- Closes one end of a patrol robot's welded axle box and carries a wheel drive. Datum: the wheel's axis, at the box's outer face.
- Drive housing: a 115.8 mm spigot, 5 mm long, enters from outside. Its 148 mm flange bears on the outer face, with eight 6.6 mm holes on a 132 mm circle, the first 22.5° from level.
- Box: an open-topped trough of 3 mm sheet, 164 mm wide outside, from 87 mm below the axis to 87 mm above. One lower edge is bevelled at 45° by 52 mm; seen from outside, it is on the left at one end of the box and on the right at the other. Tabs 24 x 3 mm stick out of the floor straight below the axis and, 45 mm above the axis, from both walls.
- A floor tray lies on top, 87 mm above the axis. Its M4 screws come down at -45, 0 and 45 mm, 4 mm inboard of the outer face.
- Worst load: 505 N up, 134 mm outside the face; 404 N sideways, 205 mm below the axis; 70 N m of drive torque.
- Wet, outdoors. 80 a year.

The wheel tries to tip the housing out of the plate with 505 x 0.134 + 404 x 0.205 = 150 N m. On eight screws that is 2 x 150 / (8 x 0.066) = 570 N for the worst one.

I take 8 mm 6061-T6, which welds and holds a thread. It gives each M6 8 mm of engagement, and leaves 2 mm beside the M4 holes tapped 10 mm deep into the top edge.

The outline, 164 x 174 mm, is laser-cut with stock left in the bore. The bore is then cut to 116 mm, which gives the spigot 0.2 mm of play, with a 0.5 mm lead-in. Three notches, 24.2 mm wide and 3 mm deep, drop over the trough's tabs and locate the plate for welding. The threads are cut after welding, from a jig that sits in the bore, so that they stay true to it.

CAD program (OpenSCAD, mm):

```openscad
// Drive plate. The origin is on the wheel's axis at the inner face; y points up, and z outward, so that the outer face lies at z = 8.

$fn = 192;
eps = 0.01;

SIDES = [-1, 1];

HEAVY = 3;  // the trough's sheet
PLATE = 8;  // this plate's thickness
LEAD_IN = 0.5;
FLOOR_Z = 87;
BOX_X = 82;
PLATE_SCREW_X = [-45, 0, 45];
EDGE_TAP = 10;
// tabs of the trough, which locate the plate
PAN_TAB = 24;
PAN_TAB_PLAY = 0.2;
PAN_TAB_AT = 45;
HOUSING_PILOT_D = 116;
HOUSING_PCD = 132;
HOUSING_SCREWS = 8;

PAN_TABS = [[0, -FLOOR_Z, 0], for (side = SIDES) [side * BOX_X, PAN_TAB_AT, 90]];  // x, height, and the way each lies

module outline() {
    r = 2 * HEAVY;
    hull() {
        for (side = SIDES)
            translate([side * (BOX_X - r), -FLOOR_Z + r])
                circle(r);
        translate([-BOX_X, 0])
            square([2 * BOX_X, FLOOR_Z]);
    }
}

module face() {
    difference() {
        outline();
        circle(d = HOUSING_PILOT_D);
        for (tab = PAN_TABS)
            translate([tab[0], tab[1]])
                rotate(tab[2])
                    square([PAN_TAB + PAN_TAB_PLAY, 2 * HEAVY], center = true);
    }
}

difference() {
    linear_extrude(PLATE)
        face();

    // lead-in of the housing's pilot
    translate([0, 0, PLATE - LEAD_IN - eps])
        cylinder(h = LEAD_IN + 2 * eps,
                 r1 = HOUSING_PILOT_D / 2 - eps,
                 r2 = HOUSING_PILOT_D / 2 + LEAD_IN + eps);

    for (k = [0 : HOUSING_SCREWS - 1])
        rotate(22.5 + 360 * k / HOUSING_SCREWS)
            translate([HOUSING_PCD / 2, 0, -eps])
                cylinder(h = PLATE + 2 * eps, r = 3);  // M6

    for (x = PLATE_SCREW_X)
        translate([x, FLOOR_Z + eps, PLATE / 2])
            rotate([90, 0, 0])
                cylinder(h = EDGE_TAP + eps, r = 2);  // M4
}
```
